- Upper case of a mains strip: indoor, flame-retardant, 100,000 a year. Moulds open straight.
- Datum: plan centre at table level; x right, y back, z up. Room 360 x 80 x 45 mm.
- Base meets it at z 16.5, with a lip 0.9 thick and 2 high; eight 2.9 mm screws from below.
- Six CEE 7/5 sockets, pitch 42.5, first at (−83, 12), turned 45° clockwise: wells 39 x 15, holes on 19 centres, 4.8 earth pin 10 in front of the line.
- Shutter trays, 29.1 x 19.1, centred 5.35 behind each hole line, rise to z 23.5; carrier screws at (−19.25, 27.3) and (65.75, 27.3).
- Six oval switches, 22 x 13.5, at y −23, tabs ending 20 below their panel at z 13; master, 28 x 22, at (−125.5, 12).
- Centred on the seam: breaker, 22 x 23 x 13, front at (−125.5, −33.2), neck 11, button 8.5; 8.5 cord at the left, its guard's neck a hexagon 11 across flats with two corners on the seam, clamp screws (−151, ±9.5).
- Rails above the seam at y −13.25 and −31.7.
- Plug push: 100 N.

The case must insulate and resist flame, so it is injection-moulded in PC-ABS V0 with 2 mm walls and 1° of draft.

- Wells at 42.5 mm pitch leave 3.5 mm between them at the deck. Webs 8 mm wide tie them together; they may sink slightly.
- Switch tabs end at z 13, so the switch ledge lies at z 33, below the 40 mm deck.
- Each well floor is 2 mm thick, and 1.5 mm over the tray seats. A 3 mm sleeve below it steadies the earth pin in a 5.2 mm hole.
- Seats 0.5 mm deep under the floors locate the trays, which also back the floors against a plug's push.
- The cord and breaker openings are halved at the seam, so the mould needs no side cores.
- Two saddles bite the cord. Ribs carry its pull from the clamp bosses into the end wall.
- The sprue enters from inside, under the middle web, and leaves no scar on the deck or the seam.

The part in CadQuery (millimetres):

```python
"""Top shell."""

import math

import cadquery as cq

LENGTH, WIDTH, HEIGHT = 324, 71, 40
END_R = 80
CORNER_R = 20
EDGE_R = 2
ROOT_R = 0.5
WALL, DRAFT, FINE_DRAFT = 2, 1, 0.5
SPLIT, LEDGE = 16.5, 33
STEP_X, STEP_Y, STEP_R, STEP_ROUND = -141, -11.3, 39, 3
LIP, LIP_PLAY, LIP_HEIGHT, RIB, PLAY = 0.9, 0.2, 2, 1.3, 0.15
OUTLETS, PITCH, FIRST_X, ROW_Y, SOCKET_ANGLE = 6, 42.5, -83, 12, -45
WELL_D, WELL_DEPTH, WELL_DRAFT, WELL_WALL, WEB, RIM_R = 39, 15, 0.9, 1.5, 8, 0.7
HOLE_D, HOLE_SPAN = 5.5, 19
PIN_D = 4.8
EARTH_OFFSET = 10
WELL_FLOOR = HEIGHT - WELL_DEPTH
UNDER_WELL = WELL_FLOOR - WALL
OUTLET_X = [FIRST_X + k * PITCH for k in range(OUTLETS)]
ROW_LENGTH = (OUTLETS - 1) * PITCH
ROW_X = FIRST_X + ROW_LENGTH / 2
STUB_D, STUB_AT = 3.5, (ROW_X + 0.5, ROW_Y - 2)  # the shell's sprue, beside the corner of a tray
SOCKETS = [cq.Location((x, ROW_Y, 0), (0, 0, SOCKET_ANGLE)) for x in OUTLET_X]
SWITCH_Y = -23
MASTER_X = FIRST_X - PITCH
MASTER_Z = 34
DISH, DISH_SIDE_R, DISH_CORNER_R, DISH_SLOPE = (38.5, 35), 80, 7, 0.8
BUTTON_D, BULGE_D, BULGE = 8.5, 20, 2.5
SWITCH_BODY = (22, 13.5, 13)
MASTER_BODY = (28, 22, 17)
BREAKER = (22, 23, 13)
BREAKER_Y = -33.2
NECK_D = 11
NECK = 2
BACK_LUG = 5
BOSS_D = 6.4
PILOT_D = 2.5
BOSS_Y, END_SCREW_X, END_SCREW_Y, CLAMP_SPAN = ROW_Y + 15.3, 151, 19, 19
GAP_X = [x + PITCH / 2 for x in OUTLET_X[:-1]]
BACK_SCREWS = [(x, BOSS_Y) for x in GAP_X[::2]]
CASE_SCREWS = [*BACK_SCREWS, *[(x, SWITCH_Y) for x in GAP_X[1::2]],
               (-END_SCREW_X, END_SCREW_Y), (-END_SCREW_X, -END_SCREW_Y), (END_SCREW_X, -END_SCREW_Y)]
CARRIER_SCREWS = [(x, BOSS_Y) for x in GAP_X[1::2]]
CLAMP_SCREWS = [(-END_SCREW_X, side * CLAMP_SPAN / 2) for side in (-1, 1)]
SHUTTER_W = 26
SHUTTER_L = 5.8
SPRING_FITTED = 15
SPRING_SEAT = -1.4
TRAY_BACK = SPRING_SEAT + SPRING_FITTED
TRAY_W, TRAY_L, TRAY_TOP = SHUTTER_W + 0.5, TRAY_BACK + SHUTTER_L / 2, UNDER_WELL + 0.5
SLEEVE_D, SLEEVE, PIN_HOLE = 7.8, 3, PIN_D + 0.4
RAIL_Z = SPLIT + 0.1
RAIL_RIB_END = -9
RAIL_T, RAIL_EYE, RAIL_SPINE = 0.8, (-23, -9.75), 4.5
LAMP_T = 0.5
LAMP_Y = -8.7
LAMP_SPINE = 2.4
GRIP = (8.6, 6)
TOOTH = 1.2
TOOTH_SPAN = 6
CLAMP_W = 9.6
GUARD_NECK = 11
FROM_BELOW = (True, True, False)


def level(z):
    return cq.Workplane("XY", origin=(0, 0, z))


def on_sockets(*spots):
    """Points given in the frame of a socket, repeated on all six."""
    return [(socket * cq.Location((x, y, 0))).toTuple()[0] for socket in SOCKETS for x, y in spots]


def plan(inset):
    """The outline of the case at the seam: straight sides and bowed ends."""
    return (
        cq.Sketch()
        .slot(LENGTH - 2 * END_R, 2 * (END_R - inset))
        .rect(2 * LENGTH, WIDTH - 2 * inset, mode="i")
        .vertices()
        .fillet(CORNER_R - inset)
    )


def upper_body(inset):
    """The deck and the lower ledge for the switches, with a rounded step between them."""
    ledge_room = (
        cq.Workplane("XY", origin=(STEP_X - inset + LENGTH, STEP_Y + inset - WIDTH, HEIGHT + 1))
        .sketch()
        .rect(2 * LENGTH, 2 * WIDTH)
        .vertices()
        .fillet(STEP_R + inset)
        .finalize()
        .extrude(LEDGE - inset - HEIGHT - 1, taper=DRAFT)
        .faces("<Z")
        .edges()
        .fillet(STEP_ROUND - 0.5 + inset)
    )
    body = (
        level(SPLIT)
        .placeSketch(plan(inset))
        .extrude(HEIGHT - inset - SPLIT, taper=DRAFT)
        .cut(ledge_room)
    )
    body = (
        body.faces(">Z")
        .edges(cq.selectors.NearestToPointSelector((0, STEP_Y, HEIGHT)))
        .fillet(STEP_ROUND - inset)
    )
    sides = body.faces().filter(lambda f: f.BoundingBox().zmin < SPLIT + 1)
    return sides.edges().filter(lambda e: e.BoundingBox().zmin > SPLIT + 1).fillet(max(EDGE_R - inset, ROOT_R))


def dish(grow):
    """The cushion-shaped outline of the master switch's recess."""
    outline = cq.Sketch().rect(WIDTH, WIDTH)
    for size, angle in zip(DISH * 2, (0, 90, 180, 270)):
        centre = cq.Location((0, 0, 0), (0, 0, angle)) * cq.Location((DISH_SIDE_R - size / 2, 0, 0))
        outline = outline.push([centre]).circle(DISH_SIDE_R + grow, mode="i").reset()
    return outline.vertices().fillet(DISH_CORNER_R + grow)


def recesses(grow, deeper):
    """The six wells and the dish of the master switch."""
    wells = (
        level(HEIGHT)
        .pushPoints([(x, ROW_Y) for x in OUTLET_X])
        .circle(WELL_D / 2 + grow)
        .extrude(-WELL_DEPTH - deeper, taper=WELL_DRAFT)
    )
    master = (
        cq.Workplane("XY", origin=(MASTER_X, ROW_Y, HEIGHT))
        .placeSketch(
            dish(grow),
            dish(grow - DISH_SLOPE).moved(cq.Location((0, 0, MASTER_Z - deeper - HEIGHT))),
        )
        .loft(ruled=True)
    )
    return wells.union(master)


def bulge():
    """The upper half of the swelling round the reset button."""
    return (
        cq.Workplane("XY", origin=(MASTER_X, -WIDTH / 2, SPLIT))
        .moveTo(BULGE_D / 2, 0.3)
        .spline([(BUTTON_D / 2, -BULGE)], tangents=[(-1, -0.4), (-1, -0.1)], includeCurrent=True)
        .lineTo(0, -BULGE)
        .lineTo(0, 0.8)
        .lineTo(BULGE_D / 2, 0.8)
        .close()
        .revolve(180, (0, 0, 0), (0, -1, 0))
    )


def ports():
    """The openings on the seam: for the guard's neck, and for the breaker's neck and button."""
    openings = (
        cq.Workplane("YZ", origin=(-LENGTH / 2 + 2 * WALL, 0, SPLIT))
        .polygon(6, (GUARD_NECK + 0.1) / math.cos(math.pi / 6))
        .extrude(-WIDTH)
    )
    for diameter, depth in ((NECK_D + 2 * PLAY, NECK + PLAY), (BUTTON_D + 0.5, WIDTH)):
        openings = openings.union(
            cq.Workplane("XZ", origin=(MASTER_X, BREAKER_Y, SPLIT)).circle(diameter / 2).extrude(depth)
        )
    return openings


def cradle(root, way):
    # Crossed ribs whose lugs hold the breaker sideways and take the push on its button
    wide, deep, high = BREAKER
    middle = (MASTER_X, BREAKER_Y + deep / 2 + BACK_LUG - 1, root)
    reach = SPLIT - way * (high / 2 - 2.5) - root
    across = cq.Workplane("XY", origin=middle).rect(wide + 4, RIB).extrude(reach, taper=FINE_DRAFT)
    along = cq.Workplane("XY", origin=middle).rect(RIB, deep + 2).extrude(reach, taper=FINE_DRAFT)
    breaker = cq.Workplane("XY", origin=(MASTER_X, BREAKER_Y + deep / 2, SPLIT)).box(
        wide + 2 * PLAY, deep + 2 * PLAY, high
    )
    return across.union(along).cut(breaker)


def rail_ribs(root):
    # Cross ribs between the switches; those of the shell and the base meet at the seam and trap both rails
    length = WIDTH / 2 - WALL / 2 + RAIL_RIB_END
    ribs = (
        level(root)
        .pushPoints([(x - PITCH / 2, RAIL_RIB_END - length / 2) for x in OUTLET_X])
        .rect(RIB, length)
        .extrude(SPLIT - root, taper=FINE_DRAFT)
    )
    live_seat = cq.Workplane("XY", origin=(0, SWITCH_Y - RAIL_EYE[1], SPLIT)).box(  # seat of the live rail
        LENGTH, RAIL_SPINE + 0.2, RAIL_Z + RAIL_T - SPLIT, centered=FROM_BELOW
    )
    lamp_seat = cq.Workplane(  # seat of the lamp rail
        "XY", origin=(0, SWITCH_Y + LAMP_Y + LAMP_SPINE / 2 + 0.1 - WIDTH / 2, SPLIT)
    ).box(LENGTH, WIDTH, RAIL_Z + LAMP_T - SPLIT, centered=FROM_BELOW)
    return ribs.cut(live_seat).cut(lamp_seat)


def tray_seat(grow):
    """The room for the top of a shutter's tray, in the frame of its socket."""
    return (
        cq.Workplane("XY", origin=(0, TRAY_BACK - TRAY_L / 2, UNDER_WELL))
        .box(
            TRAY_W + 2 * (RIB + grow),
            TRAY_L + 2 * (RIB + grow),
            TRAY_TOP - UNDER_WELL,
            centered=FROM_BELOW,
        )
        .edges("|Z")
        .fillet(RIB + grow)
    )


bosses = CASE_SCREWS + CARRIER_SCREWS + CLAMP_SCREWS

# the inside
room = upper_body(WALL).cut(recesses(WELL_WALL, WALL))
room = room.cut(  # webs tie the wells to each other and to the back wall
    level(HEIGHT)
    .pushPoints([(x, ROW_Y) for x in GAP_X] + [(x, WIDTH / 2 - WALL) for x in OUTLET_X])
    .rect(WEB, WEB)
    .extrude(UNDER_WELL - HEIGHT, taper=FINE_DRAFT)
)
room = room.cut(  # and to the step
    level(HEIGHT)
    .pushPoints([(x, STEP_Y + 0.7 + WEB / 2) for x in OUTLET_X])
    .rect(WEB, WEB)
    .extrude(LEDGE - HEIGHT, taper=FINE_DRAFT)
)
room = room.cut(
    level(HEIGHT).pushPoints(bosses).circle(BOSS_D / 2).extrude(SPLIT - HEIGHT, taper=FINE_DRAFT)
)
room = room.cut(  # two saddles bite the cord, facing the clamp's teeth
    level(HEIGHT)
    .pushPoints([(-END_SCREW_X + side * TOOTH_SPAN / 2, 0) for side in (-1, 1)])
    .rect(TOOTH + 0.4, CLAMP_SPAN)
    .extrude(SPLIT - HEIGHT, taper=FINE_DRAFT)
)
room = room.cut(  # ribs lead the cord's pull from the clamp's bosses into the end wall
    level(HEIGHT)
    .pushPoints([(x - (LENGTH / 2 - END_SCREW_X) / 2, y) for x, y in CLAMP_SCREWS])
    .rect(LENGTH / 2 - END_SCREW_X, RIB)
    .extrude(SPLIT - HEIGHT, taper=FINE_DRAFT)
)
seat = tray_seat(LIP_PLAY)
for socket in SOCKETS:  # shallow seats locate the carrier's trays and give the shutters headroom
    room = room.union(cq.Workplane(obj=seat.val().moved(socket)))
room = room.cut(  # sleeves steady the earth pins
    level(UNDER_WELL)
    .pushPoints(on_sockets((0, -EARTH_OFFSET)))
    .circle(SLEEVE_D / 2)
    .extrude(-SLEEVE, taper=DRAFT)
)
room = room.cut(  # the stub of the sprue hangs free under the middle web, cut off level with the seam
    level(UNDER_WELL).pushPoints([STUB_AT]).circle(STUB_D / 2).extrude(SPLIT - UNDER_WELL, taper=DRAFT)
)
room = room.union(
    cq.Workplane("YZ", origin=(-END_SCREW_X, 0, SPLIT))
    .ellipse(GRIP[0] / 2, GRIP[1] / 2)
    .extrude(CLAMP_W / 2, both=True)
)
room = room.cut(cradle(HEIGHT, -1)).cut(rail_ribs(HEIGHT))
for x, y in bosses:
    top = (LEDGE if y < STEP_Y and x > STEP_X else HEIGHT) - WALL
    room = room.union(
        cq.Workplane("XY", origin=(x, y, SPLIT)).circle(PILOT_D / 2).extrude(top - SPLIT, taper=FINE_DRAFT)
    )
rebate = (  # rebate for the lip of the base
    level(SPLIT)
    .placeSketch(plan(LIP))
    .extrude(LIP_HEIGHT + PLAY)
    .cut(level(SPLIT).placeSketch(plan(WALL + LIP_PLAY)).extrude(LIP_HEIGHT + PLAY))
)
room = room.union(rebate)

shell = upper_body(0).cut(recesses(0, 0))
deck = shell.faces(">Z").val()
shell = shell.newObject([edge for rim in deck.innerWires() for edge in rim.Edges()]).fillet(RIM_R)
floors = shell.faces("|Z").filter(
    lambda f: min(abs(f.Center().z - WELL_FLOOR), abs(f.Center().z - MASTER_Z)) < 0.1
)
shell = floors.edges().fillet(ROOT_R)
shell = shell.union(bulge()).cut(room).cut(ports())
shell = shell.cut(
    level(WELL_FLOOR)
    .pushPoints(on_sockets((0, -EARTH_OFFSET)))
    .circle(PIN_HOLE / 2)
    .extrude(-WALL - SLEEVE)
)
shell = shell.cut(
    level(WELL_FLOOR)
    .pushPoints(on_sockets((-HOLE_SPAN / 2, 0), (HOLE_SPAN / 2, 0)))
    .circle(HOLE_D / 2)
    .extrude(-WALL)
)
shell = shell.cut(
    level(LEDGE)
    .pushPoints([(x, SWITCH_Y) for x in OUTLET_X])
    .ellipse(SWITCH_BODY[0] / 2 + PLAY, SWITCH_BODY[1] / 2 + PLAY)
    .extrude(-WALL)
)
shell = shell.cut(
    cq.Workplane("XY", origin=(MASTER_X, ROW_Y, MASTER_Z))
    .sketch()
    .rect(MASTER_BODY[0] + 2 * PLAY, MASTER_BODY[1] + 2 * PLAY)
    .vertices()
    .fillet(0.8 + PLAY)
    .finalize()
    .extrude(-WALL)
)

result = shell
```
